A torque clutch is loaded by eight equal disc springs, stacked as four nested pairs that face alternate ways. Each pair has 2.1 mm of length at rest and must push with about 810 N there. When the clutch slips, the pair is squeezed by another 0.23 mm, and by 0.1 mm more at the highest setting, without going past 80% of its travel. The stack sits round a turning 19 mm body and inside a 27.5 mm bore, in grease. At 3,000 clutches a year, that makes 24,000 springs.

Two discs share each pair's load, so one must give about 405 N. A disc 0.8 mm thick with a 0.7 mm cone does this at an estimated 0.2 mm of deflection. That matches the room: a free pair is 2 × 0.8 + 0.7 = 2.3 mm high, and it has 2.1.

A slip takes the deflection to 0.43 mm, or 61% of the cone. At the highest setting it is 0.53 mm, or 76%.

The bore of 19.3 mm leaves 0.15 mm all round the body, and the 27 mm rim leaves 0.25 in its bore, so the disc can spread as it flattens. One thickness and a shallow cone let it be stamped from annealed spring strip, then hardened. The tensile stress in a slip is high, an estimated 1,200 MPa, and 1,450 MPa at the highest setting, so its life in slips is limited and must be tested.

CAD program (CadQuery, mm):

```python
"""Disc spring. About its own middle plane, with the rim low and the bore high."""

import cadquery as cq

DISC_D = 27
DISC_BORE_D = 19.3
DISC_T = 0.8
DISC_CONE = 0.7

low, high = -(DISC_CONE + DISC_T) / 2, (DISC_CONE + DISC_T) / 2

# Half section, turned about Z
result = (
    cq.Workplane("XZ")
    .moveTo(DISC_D / 2, low)
    .lineTo(DISC_D / 2, low + DISC_T)
    .lineTo(DISC_BORE_D / 2, high)
    .lineTo(DISC_BORE_D / 2, high - DISC_T)
    .close()
    .revolve(360, (0, 0, 0), (0, 1, 0))
)
```
